- Heights are from the top of a wafer aligner's deck, on the turning axis. This part carries the chuck spindle's bearings there and leads vacuum to them.
- Deck: recess 91 across and 5 deep, then a 73 hole; six M3 threads on an 81 circle. Nothing outside the chuck may stand above the deck, where a robot's blade passes.
- Bearings: two 6803 (17 x 26 x 5) with a 10 long seal sleeve between them, from -21.5 to -1.5. The sleeve's O-rings measure 26.4 across when free.
- Ring nut: M40 x 0.5, 3.5 high, on the upper outer ring. The bearings may be 0.24 narrow in all.
- Vacuum: an M5 fitting with a 3.5 stud at -11.5, midway between two of the screws, down to -80 kPa.
- Below: a 21 mm spring washer reaches the lower inner ring; a pulley cup, 62 inside, has its floor at -24.3.
- Above: the chuck's recess is 48 across, with its roof at +3.
- Loads: 40 N belt pull, 30 N preload. Yearly need: 300.

Both bearings share one 26 mm bore, so they line up without adjustment. The part is round about that bore and is turned from aluminium 6061-T6, then drilled, tumbled and anodised.

- **Lip:** 1.5 thick with a 24 opening. It carries the lower outer ring and passes the 21 mm spring washer.
- **Nut thread:** it sits in a 45 collar that rises 2 above the deck, inside the chuck's recess. The seat's floor lies 0.5 below the bearing's top, so the nut still clamps bearings that are 0.24 narrow.
- **Vacuum port:** the 46 boss leaves a wall of 10, enough for an M5 port drilled 7 deep from a flat. A 2 mm hole leads on.
- **Undercut:** that hole ends in a groove of 26.8 with sloping sides. The lower O-ring passes at 26.4 and never meets the hole's edge.
- **Rim:** 5 thick, flush with the deck. Counterbores sink the six M3 heads by 0.5.

The model, in CadQuery:

```python
"""Spindle flange. Origin: the axis, on the boss's lower face."""

import math
import cadquery as cq

pitch = {3: 0.5, 4: 0.7, 5: 0.8}
clear_d = {3: 3.4, 4: 4.5, 5: 5.5}
cbore_d = {3: 6.5, 4: 8, 5: 9.5}
cbore_h = {3: 3.5, 4: 4.5}
drill_point = 118
slip = 0.03  # play of the rim in the deck's recess
edge = 0.3  # broken edges
port_thread, port_depth = 5.5, 7  # a blind M5 port's tap and drill: the thread is full past the stud's tip, so its gasket closes
housing_h = 24
deck_t = 10
deck_z = housing_h + deck_t
flange_d, flange_t, flange_pcd, flange_screws = 91, 5, 81, 6
bearing_d = 26
bearing_w = 5
boss_d, boss_z, lip_d, lip_t = 46, 11, 24, 1.5
sleeve_h = 10
lower_bearing_z = boss_z + lip_t
sleeve_z = lower_bearing_z + bearing_w
upper_bearing_z = sleeve_z + sleeve_h
retainer_z = upper_bearing_z + bearing_w
feed_z = sleeve_z + sleeve_h / 2
feed_angle, feed_flat, feed_flat_h, feed_d = 30, 22, 17, 2
undercut_d, undercut_w, undercut_ramp = 26.8, 2.3, 0.85  # the feed hole ends in it, clear of the O-ring that passes; ramps of 25 degrees
retainer_d = 40
retainer_h = 3.5
retainer_travel = 0.5  # left under the retainer; two bearings may be 0.24 narrow
crown_d, crown_relief_d, crown_relief_w = 45, 40.3, 1.1  # the flange's threaded collar, under the chuck's skirt
crown_z = retainer_z + retainer_h

top, crown, floor, outside = deck_z - boss_z, crown_z - boss_z, retainer_z - retainer_travel - boss_z, flange_d - slip
low, high = (feed_z - boss_z + way * undercut_w / 2 for way in (-1, 1))

# closed profile of (diameter, z)
profile = [
    (lip_d, 0), (boss_d - 2 * edge, 0), (boss_d, edge), (boss_d, top - flange_t), (outside - 2 * edge, top - flange_t),
    (outside, top - flange_t + edge), (outside, top - edge), (outside - 2 * edge, top), (crown_d, top), (crown_d, crown - edge),
    (crown_d - 2 * edge, crown), (retainer_d, crown),
    (retainer_d, floor + crown_relief_w), (crown_relief_d, floor + crown_relief_w), (crown_relief_d, floor),
    (bearing_d + 2 * edge, floor), (bearing_d, floor - 2 * edge),
    (bearing_d, high + undercut_ramp), (undercut_d, high), (undercut_d, low), (bearing_d, low - undercut_ramp),
    (bearing_d, lip_t), (lip_d, lip_t),
]
flange = (
    cq.Workplane("XZ")
    .polyline([(d / 2, z) for d, z in profile])
    .close()
    .revolve(360, (0, 0), (0, 1))
)

# flange screws
flange = (
    flange.copyWorkplane(cq.Workplane("XY", origin=(0, 0, top)))
    .polarArray(flange_pcd / 2, 0, 360, flange_screws)
    .cboreHole(clear_d[3], cbore_d[3], cbore_h[3], flange_t)
)

# flat for the vacuum port
flat = (
    cq.Workplane("XY")
    .box(boss_d / 2, boss_d, feed_flat_h, centered=(False, True, False))
    .translate((feed_flat, 0, 0))
    .rotate((0, 0, 0), (0, 0, 1), feed_angle)
)

# vacuum port and feed hole, turned about their own axis
drill_d = 5 - pitch[5]
drill_end = feed_flat - port_depth
point_end = drill_end - (drill_d - feed_d) / 2 / math.tan(math.radians(drill_point / 2))
port = (
    cq.Workplane("XY", origin=(0, 0, feed_z - boss_z))
    .polyline([
        (0, 0), (0, feed_d / 2), (point_end, feed_d / 2), (drill_end, drill_d / 2),
        (feed_flat - port_thread, drill_d / 2), (feed_flat - port_thread, 5 / 2),
        (feed_flat, 5 / 2), (feed_flat, 0),
    ])
    .close()
    .revolve(360, (0, 0), (1, 0))
    .rotate((0, 0, 0), (0, 0, 1), feed_angle)
)

result = flange.cut(flat).cut(port)
```
